- Connects a torsion spring to the lift shaft of an eating arm, and lets the works choose the spring's preload.
- Measured outward from the face of a fixed plate: the shaft's square, 7.94 mm across, ends at 9.5 mm.
- Spring: 3.4 mm wire, 3.6 coils of 52 mm mean diameter as fitted, wound by up to about 104°. Its first coil is centred 2 mm from the plate. Its inner leg runs straight inward, centred 15 mm from the plate, and ends 7 mm from the axis.
- Torque: up to 3.7 N m, always in one sense.
- A separate fine adjustment covers 18°, so coarse steps may not be larger than that.
- The coils may lean on this part; it will be greased. No rattle on the square.
- One per arm, 250 arms a year.

As fitted, the coil is 48.6 mm inside, and the last few degrees of winding close it by less than 1 mm. A 44 mm drum fits within that and supports the coils when they lean.

The drum is 12.5 mm long, turned from 6061. On it stands a crown, 28 mm outside and 18 mm inside, with five notches 3.5 mm wide for the inner leg. Five notches at 72° combined with four positions on the square give 20 settings, 18° apart. At 11.5 mm radius the leg presses with about 320 N.

The 8 mm square is broached through a 9 mm floor. With the arbor 0.5 mm off the plate, the floor ends level with the shaft, so the shaft stays clear of the leg.

An M4 set screw, sunk in the drum's side, bears on the square and takes up its 0.06 mm of play. Its outer 8.5 mm is drilled clear, which leaves 9.5 mm of thread.

CAD program (FreeCAD, mm):

```python
"""Spring arbor. Five notches on a four-way square set the preload in steps of 18 degrees; the separate fine adjustment covers the steps. z = 0 is the drum's inner end, 0.5 mm off the plate, and z points outward."""

import math
import FreeCAD as App
import Part
from FreeCAD import Vector

POSE = 6.5
LEAD = 0.5  # chamfer on the drum's inner end and the crown's rim
CLEARANCE = {3: 3.4, 4: 4.5, 5: 5.5}
ARBOR_SQUARE = 8
LIFT_WIRE = 3.4
LIFT_COIL_R = 26
LIFT_COILS = 3.6
LIFT_BEND_R = 9
LIFT_OUT_ANGLE = math.degrees(math.asin(LIFT_BEND_R / (LIFT_COIL_R + LIFT_BEND_R)))
LIFT_IN_ANGLE = math.degrees(math.asin(LIFT_BEND_R / (LIFT_COIL_R - LIFT_BEND_R)))
ARBOR_D = 44
ARBOR_L = 12.5
ARBOR_FLOOR = 9
CROWN_D, CROWN_BORE, CROWN_H, NOTCHES, NOTCH_W = 28, 18, 3.4, 5, LIFT_WIRE + 0.1
NOTCH_ANGLE = 90 + 360 * LIFT_COILS + LIFT_OUT_ANGLE + LIFT_IN_ANGLE + POSE


def revolved(points, base, axis):
    """A solid of revolution from the corners of its closed half profile."""
    face = Part.Face(Part.makePolygon(points + points[:1]))
    return face.revolve(base, axis, 360)


ARBOR_SCREW_SINK = 8.5

top = ARBOR_L + CROWN_H
outline = [(0, 0), (ARBOR_D / 2 - LEAD, 0), (ARBOR_D / 2, LEAD),
           (ARBOR_D / 2, ARBOR_L - 1), (ARBOR_D / 2 - 1, ARBOR_L),
           (CROWN_D / 2, ARBOR_L), (CROWN_D / 2, top - LEAD), (CROWN_D / 2 - LEAD, top),
           (CROWN_BORE / 2 + LEAD, top), (CROWN_BORE / 2, top - LEAD),
           (CROWN_BORE / 2, ARBOR_FLOOR), (0, ARBOR_FLOOR)]
arbor = revolved([Vector(r, 0, z) for r, z in outline], Vector(0, 0, 0), Vector(0, 0, 1))

arbor = arbor.cut(Part.makeBox(ARBOR_SQUARE, ARBOR_SQUARE, 4 * ARBOR_FLOOR,
                               Vector(-ARBOR_SQUARE / 2, -ARBOR_SQUARE / 2, -2 * ARBOR_FLOOR)))

notch = Part.makeBox(8, NOTCH_W, CROWN_H,
                     Vector((CROWN_D + CROWN_BORE) / 4 - 4, -NOTCH_W / 2, ARBOR_L))
for i in range(NOTCHES):
    arbor = arbor.cut(notch.rotated(Vector(0, 0, 0), Vector(0, 0, 1), NOTCH_ANGLE + i * 360 / NOTCHES))

# Radial screw hole as (diameter, depth) steps from the drum's side
steps = [(0, 0), (CLEARANCE[4], 0), (CLEARANCE[4], ARBOR_SCREW_SINK),
         (4, ARBOR_SCREW_SINK + 0.15), (4, ARBOR_D / 2), (0, ARBOR_D / 2)]
hole = revolved([Vector(ARBOR_D / 2 - depth, 0, ARBOR_FLOOR / 2 + d / 2) for d, depth in steps],
                Vector(0, 0, ARBOR_FLOOR / 2), Vector(1, 0, 0))
arbor = arbor.cut(hole)

result = arbor.removeSplitter()
Part.show(result)
```
